Two fibre tendons on each side turn a leg joint of an exoskeleton, one each way. This ring guides one side's pair round the joint. Datum: the joint's axis and the face of the link that the ring sits on.

1. Tendons are 2.5 mm thick and run at 30 mm radius, 3 mm above the face. Each pulls up to 1.85 kN.
2. Both end in soft eyes on a 6 mm pin in the link, 26 mm from the axis at 0 degrees. An eye's strand is 1.8 mm thick. The eyes lie one on the other from the face up, each 3.2 mm wide. The tendons must reach the pin without a sharp bend.
3. The link has M3 threads at ±90 degrees and 4 mm dowels at ±150 degrees, all at 24 mm radius.
4. A 38 mm washer and boss turn inside the ring.
5. The housing leaves 33 mm of radius and 7 mm above the face.

800 a year. The fibre must not be chafed.

The pull itself ends at the link's pin, so the ring only has to carry the tendons' pressure and treat the fibre gently. I turn it from 7075-T6, mill the bay and polish the groove, for a smooth surface under the fibre.

It is 64 mm across and 6 mm thick, with a 39 mm bore round the 38 mm washer. The groove's floor is 57.5 mm across, which puts a 2.5 mm tendon at 30 mm radius. Its 1.5 mm round bottom supports the fibre, and the rim stands 0.75 mm above it.

A bay is cut through the ring at the pin. The tendons enter it over two shoulders of 10 mm radius, and 4.9 mm round the pin's centre clears the eyes. The web left at the bore is 1.6 mm.

As drawn, the ring would chafe the fibre: the groove ends at the bay in sharp edges, its floor meets each shoulder at an edge of 10 degrees, and the tendons cross there aslant, to eyes 1.4 mm below and 1.8 mm above the groove's middle. Before it is made, both ends of the groove must flare by 0.5 mm a side over their last 3 mm, at 10 mm radius, the floor must blend into the shoulders at 9 mm radius, just under their own, the bay's upper edges need a 0.5 mm round, and all of these must be polished like the groove.

Two reamed 4 mm holes locate the ring, and two countersunk M3 screws hold it flush.

The model, in build123d:

```python
"""Pulley ring. Both tendons leave the groove over round shoulders, into the bay where their eyes lie on the link's pin."""

import math
from collections import namedtuple
from build123d import *

X = Vector(1, 0, 0)
Z = Vector(0, 0, 1)
PITCH = {2.5: 0.45, 3: 0.5, 4: 0.7, 5: 0.8, 6: 1, 8: 1.25, 10: 1.5, 18: 1, 27: 2}
CLEAR = {3: 3.4, 4: 4.5, 5: 5.5, 6: 6.6}
LEAD_IN = 0.4  # chamfer at the mouth of each seat and reamed hole
SLOT_TRAVEL = 0.3
Holes = namedtuple("Holes", "kind d depth spots way blind along", defaults=(Z, False, X))
Round = namedtuple("Round", "outside inside grooves coves", defaults=((), (), ()))


def polar(radius, degrees, centre=(0, 0)):
    return centre[0] + radius * math.cos(math.radians(degrees)), centre[1] + radius * math.sin(math.radians(degrees))


PULLEY_R = 30
TENDON_D = 2.5
COVE_R = 1.5
EYE_T = 1.8
EYE_L = 12
TENDON_PIN = (6, 33)
TENDON_PIN_R = 26
RING_SHOULDER = (14.7, EYE_L, 10)
PIVOT_BOSS_D = 38
RING_D, RING_BOLT_R, RING_T = 64, 24, 6
RING_SCREWS, RING_DOWELS = (-90, 90), (-150, 150)  # degrees from the tendon's anchor


def place(origin=(0, 0, 0), z=Z, x=None):
    return Location(Plane(origin, x_dir=x, z_dir=z))


def arcs_face(arcs):
    """The face inside a closed run of arcs (start, middle, end) and sharp corners (point,), joined by straight lines."""
    with BuildSketch() as sketch:
        with BuildLine():
            for arc, following in zip(arcs, arcs[1:] + arcs[:1]):
                if len(arc) == 3:
                    ThreePointArc(*arc)
                if (Vector(arc[-1]) - Vector(following[0])).length > 1e-6:
                    Line(arc[-1], following[0])
        make_face()
    return sketch.face()


def outline(corners):
    """A polygon of corners (x, y) or (x, y, radius)."""
    arcs = []
    for k, corner in enumerate(corners):
        here = Vector(corner[:2])
        back, on = ((Vector(corners[i % len(corners)][:2]) - here).normalized() for i in (k - 1, k + 1))
        if len(corner) < 3 or not corner[2]:
            arcs.append((here,))
            continue
        half = math.acos(back.dot(on)) / 2
        reach, rise = corner[2] / math.tan(half), corner[2] / math.sin(half) - corner[2]
        arcs.append((here + back * reach, here + (back + on).normalized() * rise, here + on * reach))
    return arcs_face(arcs)


def panel(x0, x1, y0, y1, radius=0):
    return outline([(x0, y0, radius), (x1, y0, radius), (x1, y1, radius), (x0, y1, radius)])


def heading(a, b):
    """Direction of the tangent from one circle (x, y, r) to the next; a circle with r > 0 lies on the left."""
    return math.degrees(math.atan2(b[1] - a[1], b[0] - a[0]) - math.asin(round((b[2] - a[2]) / math.dist(a[:2], b[:2]), 12)))


def wrap(circle, arriving, leaving, count):
    """Points on a circle, from where a line of one heading meets it to where the next leaves."""
    turn = (leaving - arriving) % 360 - 360 * (circle[2] < 0)
    return [polar(circle[2], arriving - 90 + turn * k / (count - 1), circle) for k in range(count)]


def wrapped(circles):
    """The face inside a band laid anticlockwise round circles; those with r < 0 press it in."""
    return arcs_face([wrap(c, heading(circles[k - 1], c), heading(c, circles[(k + 1) % len(circles)]), 3) for k, c in enumerate(circles)])


def slab(face, z0, z1, mode=Mode.ADD, plane=Plane.XY):
    extrude(plane.offset(z0) * face, amount=z1 - z0, dir=plane.z_dir, mode=mode)


def pilot(holes):
    """Diameter and depth of the drill that goes first."""
    if holes.kind == "tap":
        return round(holes.d - PITCH[holes.d], 2), holes.depth + 2 * PITCH[holes.d]
    if holes.kind in ("ream", "slot"):
        return round(holes.d) - (0.2 if holes.d < 13 else 0.25), holes.depth + 0.6
    return CLEAR[holes.d] if holes.kind == "sunk" else holes.d, holes.depth


def mouth(holes):
    """Diameter of the countersink or lead-in."""
    return {"sunk": round(2.24 * holes.d, 2), **dict.fromkeys(("ream", "seat", "slot"), holes.d + 2 * LEAD_IN)}.get(holes.kind)


def slots(holes):
    room, lead_in = (wrapped([(-SLOT_TRAVEL, 0, d / 2), (SLOT_TRAVEL, 0, d / 2)]) for d in (holes.d, mouth(holes)))
    for spot in holes.spots:
        plane = Plane(spot, x_dir=holes.along, z_dir=-holes.way)
        slab(room, 0, holes.depth, Mode.SUBTRACT, plane)
        extrude(plane * lead_in, amount=LEAD_IN, taper=45, mode=Mode.SUBTRACT)


def drill(*table):
    for holes in table:
        if holes.kind == "slot":
            slots(holes)
            continue
        core, core_depth = pilot(holes)
        r = (core if holes.kind == "sunk" else holes.d) / 2
        wide = mouth(holes) / 2 if mouth(holes) else r
        above = 0.06 * holes.d if holes.kind == "ream" else 0
        side = [(0, above), (wide, above), (wide, 0), (r, r - wide), (r, -holes.depth)]
        side += [(core / 2, -holes.depth), (core / 2, -core_depth), (0, -core_depth - 0.3 * core)] if holes.blind else [(0, -holes.depth)]
        cutter = revolve(Plane.XZ * outline(list(dict.fromkeys(side))), Axis.Z, mode=Mode.PRIVATE)
        with Locations(*[place(spot, holes.way) for spot in holes.spots]):
            add(cutter, mode=Mode.SUBTRACT)


def turn(shape):
    inside = shape.inside or [(0, shape.outside[0][1]), (0, shape.outside[-1][1])]
    revolve(Plane.XZ * outline([(d / 2, *rest) for d, *rest in [*shape.outside, *inside[::-1]]]), Axis.Z)
    for z, width, root in shape.grooves:
        revolve(Plane.XZ * panel(root / 2, 2 * root, z, z + width), Axis.Z, mode=Mode.SUBTRACT)
    for z, root in shape.coves:
        with Locations((0, 0, z)):
            Torus(root / 2 + COVE_R, COVE_R, mode=Mode.SUBTRACT)


def sleeve(bore, d, z0, z1, edge=0):
    outside = [(d - 2 * edge, z0), (d, z0 + edge), (d, z1 - edge), (d - 2 * edge, z1)] if edge else [(d, z0), (d, z1)]
    return Round(outside, [(bore, z0), (bore, z1)])


PULLEY_RING = sleeve(PIVOT_BOSS_D + 1, RING_D, 0, RING_T, 0.3)._replace(grooves=[(RING_T / 2 - COVE_R, 2 * COVE_R, 2 * (PULLEY_R + COVE_R) - TENDON_D)],
                                                                        coves=[(RING_T / 2, 2 * PULLEY_R - TENDON_D)])
PULLEY_RING_HOLES = [Holes("sunk", 3, RING_T, [(*polar(RING_BOLT_R, a), RING_T) for a in RING_SCREWS]),
                     Holes("ream", 4, RING_T, [(*polar(RING_BOLT_R, a), RING_T) for a in RING_DOWELS])]

x, y, radius = RING_SHOULDER
side = [(RING_D, 35, 1), (15, 35, 1), (x, y, -radius)]
with BuildPart() as piece:
    turn(PULLEY_RING)
    slab(wrapped([*side, (TENDON_PIN_R, 0, TENDON_PIN[0] / 2 + EYE_T + 0.1), *[(x, -y, r) for x, y, r in side[::-1]]]), 0, RING_T, Mode.SUBTRACT)
    drill(*PULLEY_RING_HOLES)

result = piece.part
```
